- Small gear on the motor shaft of a toy quadcopter's rotor drive; it turns the rotor's wheel 6.5 times slower than the motor.
- Distances run from the free end of the motor shaft towards the motor.
- Motor shaft: 2.0 mm, knurled to 2.05 mm over the first 4.2 mm. The motor's boss begins at 4.8 mm.
- Mating wheel: acetal, 78 teeth, module 0.4, 20° pressure angle, profile shift −0.3, teeth thinned by 0.08 mm. It lies from 0.1 to 3.1 mm, on an axis 18.0 mm away.
- The motor is fitted with this gear already on it, through a 6.25 mm hole.
- Torque 8 mN m at the current limit; up to 28,000 rpm.
- Dry running, some dust.
- 80,000 a year.

A ratio of 6.5 against 78 teeth gives 12 teeth. At 20° so few teeth are undercut unless the profile is shifted by about 1 − 12/17 = 0.29, so I use +0.3. The wheel's −0.3 balances it, and the axes stay 18.0 mm apart.

The tip diameter is then 5.84 mm, which passes the 6.25 mm hole. The root is 4.04 mm, leaving 1.0 mm of metal round the 2.0 mm bore.

I choose free-cutting brass C360: the blank is turned and reamed in one holding, which keeps bore and outside true to each other at 28,000 rpm, and is then hobbed. A width of 4.2 mm covers the whole knurl and overlaps the wheel on both sides. The end that meets the shaft first has a 0.3 mm lead-in for the press.

The part in CadQuery (millimetres):

```python
"""Pinion."""

import math
import cadquery as cq

MODULE = 0.4
PINION_TEETH = 12
SHIFT = 0.3
BACKLASH = 0.08
PINION_WIDTH = 4.2
PINION_BORE = 2


def gear_outline(teeth, shift, backlash):
    """Involute teeth of 20 degrees, one of them on +x."""
    pitch, pressure = MODULE * teeth / 2, math.radians(20)
    base, root, tip = pitch * math.cos(pressure), pitch + MODULE * (shift - 1.25), pitch + MODULE * (shift + 1)
    thick = (MODULE * (math.pi / 2 + 2 * shift * math.tan(pressure)) - backlash) / (2 * pitch)
    middle = (base + tip) / 2

    def flank(radius, tooth, side):
        roll = math.acos(min(base / radius, 1))
        angle = 2 * math.pi * tooth / teeth + side * (thick + math.tan(pressure) - pressure - math.tan(roll) + roll)
        return (radius * math.cos(angle), radius * math.sin(angle))

    outline = cq.Workplane("XY").moveTo(*flank(root, 0, -1))
    for tooth in range(teeth):
        if tooth > 0:
            outline = outline.lineTo(*flank(root, tooth, -1))
        outline = (
            outline.lineTo(*flank(base, tooth, -1))
            .threePointArc(flank(middle, tooth, -1), flank(tip, tooth, -1))
            .lineTo(*flank(tip, tooth, 1))
            .threePointArc(flank(middle, tooth, 1), flank(base, tooth, 1))
            .lineTo(*flank(root, tooth, 1))
        )
    return outline.close()


pinion = (
    gear_outline(PINION_TEETH, SHIFT, BACKLASH / 2)
    .extrude(PINION_WIDTH)
    .faces(">Z")
    .workplane(origin=(0, 0, 0))
    .cskHole(PINION_BORE, PINION_BORE + 2 * 0.3, 90)
)

result = pinion
```
